This link joins a suspension arm to a balance bar below it on a small rover. Each end holds a bought ball bush with a 5 mm bore, a ring 14 mm in diameter and 4 wide, and a ball 6 wide.

From the upper ball's centre, the lower one is 62 mm down and 14 mm inboard. The upper end sits in a fork 11 mm wide, whose cones stand 3.1 mm either side of centre until its screw draws them onto the ball. The lower ball is screwed to the bar's end from outboard, with nothing else beside it. From 45 mm down, a steered tyre sweeps to about 3 mm inboard of the upper ball's centre; stay 5 mm clear of it.

The link pushes with up to 375 N, pulls with about 25 N when the rover is lifted, and tilts up to 13°. Outdoors, but dry. Ten a year.

At ten a year a cranked shape is cheapest powder printed, in PA12. Both eyes are printed with stock and milled, since a press fit needs a truer bore.

The link is 18 mm wide and 8 thick. It stays straight for 22 mm, then steps inboard by 42 mm down. Its outer face is then 10 mm inboard of the upper ball's centre, 7 mm clear of the tyre. At the upper knee the line of push runs 5 mm off the middle of the section: 384 × 5 / 192 plus 384 / 144 is about 13 MPa, under a third of the nylon's strength.

The upper eye thins to 5.6 mm to pass between the cones. Each bush is pressed against a 0.8 mm shoulder. The crank gives the push a sideways share of 14 / 62, or 23%. The fork shuts the upper bush in, but the lower one is open, so its eye has a groove for a wire snap ring. The 2 mm walls round the bushes carry only the pull.

CAD program (CadQuery, mm):

```python
"""Drop link. Its upper eye is at the origin, and +z points outboard. Each bush sits on a shoulder; the clevis holds the upper one in, a snap ring the lower one."""

import cadquery as cq

LINK_Z = 204
LINK_W, LINK_T = 18, 8
LINK_EYE_T, LINK_CRANK, LINK_KNEES = 5.6, 14, (22, 42)  # between the knees the link steps inboard, out of the steered tyre's way
BALL_BUSH = (5, 14, 6, 4, 10)  # GE5: bore, outside, ball width, ring width, ball diameter
SNAP_WIRE = 1
SNAP_GROOVE_W = 1.1
SNAP_GROOVE_D, SNAP_Z = BALL_BUSH[1] + SNAP_WIRE, (BALL_BUSH[3] + SNAP_WIRE) / 2
SNAP_GROOVE_Z = SNAP_Z + SNAP_WIRE / 2 - SNAP_GROOVE_W - LINK_CRANK
BAR_Z = 142
LINK_L = LINK_Z - BAR_Z
PRESS_IN_PLASTIC = 0.08


def prism(points, plane, depth):
    """A prism through (y, z) corners; (y, z, r) is a rounded corner."""
    body = cq.Workplane(plane).polyline([p[:2] for p in points]).close().extrude(depth)
    for y, z, radius in (p for p in points if len(p) == 3):
        body = body.edges(cq.selectors.NearestToPointSelector((0, y, z))).fillet(radius)
    return body


def holes(body, d, places, depth):
    for at in places:
        body = body.cut(cq.Workplane("XY", origin=at).circle(d / 2).extrude(depth))
    return body


r, t, eye = LINK_W / 2, LINK_T / 2, LINK_EYE_T / 2
eyes, (upper, lower) = [(0, 0, 0), (0, -LINK_L, -LINK_CRANK)], LINK_KNEES
link = prism([(r, eye), (-r, eye), (-r - 2, t), (-upper, t, 6), (-lower, t - LINK_CRANK, 6), (-LINK_L - r, t - LINK_CRANK), (-LINK_L - r, -eye - LINK_CRANK),
              (r - LINK_L, -eye - LINK_CRANK), (r + 2 - LINK_L, -t - LINK_CRANK), (4 - lower, -t - LINK_CRANK, 8), (5 - upper, -t, 6), (-r - 2, -t), (-r, -eye), (r, -eye)],
             cq.Plane.named("YZ", origin=(-r, 0, 0)), LINK_W)
link = link.intersect(
    cq.Workplane("XY", origin=(0, -LINK_L / 2, t))
    .slot2D(LINK_L + LINK_W, LINK_W, 90)
    .extrude(-LINK_T - LINK_CRANK)
)
link = holes(link, BALL_BUSH[1] - 1.2, [(x, y, z - t) for x, y, z in eyes], LINK_T)
link = holes(link, BALL_BUSH[1] - PRESS_IN_PLASTIC, [(x, y, z - BALL_BUSH[3] / 2) for x, y, z in eyes], t + BALL_BUSH[3] / 2)
link = holes(link, SNAP_GROOVE_D, [(0, -LINK_L, SNAP_GROOVE_Z)], SNAP_GROOVE_W)

result = link
```
